Twelve arms a year are needed for the hinged wiper that clears debris from a bar screen's rake, one at each end of the wiper. The arm turns through 55 degrees on a 20 mm shoulder screw with an M16 thread. From that axis, the wiper's end plate is held by M12 screws at 310 and 380 mm along the arm. A 600 N gas spring acts on an M6-threaded shoulder screw at a radius of 100 mm, 125 degrees round from the arm's line. Round stops of 30 mm meet the arm's edges 230 mm out, at the two ends of the swing; their centres are then 50 mm from the arm's centreline. Between end plate and bearing boss there is 21 mm. The arm also bears half of a 50 kg wiper, outdoors and wet.

A flat lever does the whole job, so I cut its outline by laser from 20 mm S235. A laser makes no clean 5 mm hole through such plate, so the holes are drilled 5, 10.2 and 14 mm and tapped M6, M12 and M16; the model shows them at the threads' full diameter. Bare S235 would rust in the wet, so the arm is then painted, with its threads masked. In the 21 mm space it keeps 1 mm of play.

The stops set the width: 50 mm less their 15 mm radius is 35 mm each side, so the arm is 70 wide. Its ends are round. A tail 26 mm wide reaches out to the gas spring.

All screws thread straight into the plate, so no nuts are needed. They are set with threadlocker, as the swinging could work the pivot screw loose. The 20 mm gives the M16 pivot screw more than one diameter of thread. The holes go right through, so one piece serves left and right.

Gas spring and weight together bend the arm with about 0.16 kN m. At the pivot hole the section modulus is 16,100 mm³, so the stress is 10 MPa. The tail sees about 17 MPa where it leaves the arm.

The model, in CadQuery:

```python
"""Wiper arm."""

import cadquery as cq

SHOULDER = {8: (6, 11, 13, 5.5, 4), 12: (10, 16, 18, 9, 6), 20: (16, 22, 30, 14, 10)}  # ISO 7379: thread, its length, head, its height, socket
WIPER_ARM_W, WIPER_ARM_T, WIPER_BOLTS = 70, 20, (310, 380)
TAIL_L, TAIL_W, TAIL_ANGLE = 100, 26, 125  # the arm's tail, for the gas spring

tail = (
    cq.Workplane("XY")
    .transformed(rotate=(0, 0, TAIL_ANGLE))
    .moveTo(TAIL_L / 2, 0)
    .slot2D(TAIL_L + TAIL_W, TAIL_W)
    .moveTo(TAIL_L, 0)
    .circle(SHOULDER[8][0] / 2)
    .extrude(WIPER_ARM_T)
)

arm = (
    cq.Workplane("XY")
    .moveTo(WIPER_BOLTS[1] / 2, 0)
    .slot2D(WIPER_BOLTS[1] + WIPER_ARM_W, WIPER_ARM_W)
    .extrude(WIPER_ARM_T)
    .union(tail)
    .faces(">Z")
    .workplane(origin=(0, 0, 0))
    .pushPoints([(0, 0)])
    .hole(SHOULDER[20][0])
    .pushPoints([(u, 0) for u in WIPER_BOLTS])
    .hole(12)
)

result = arm
```
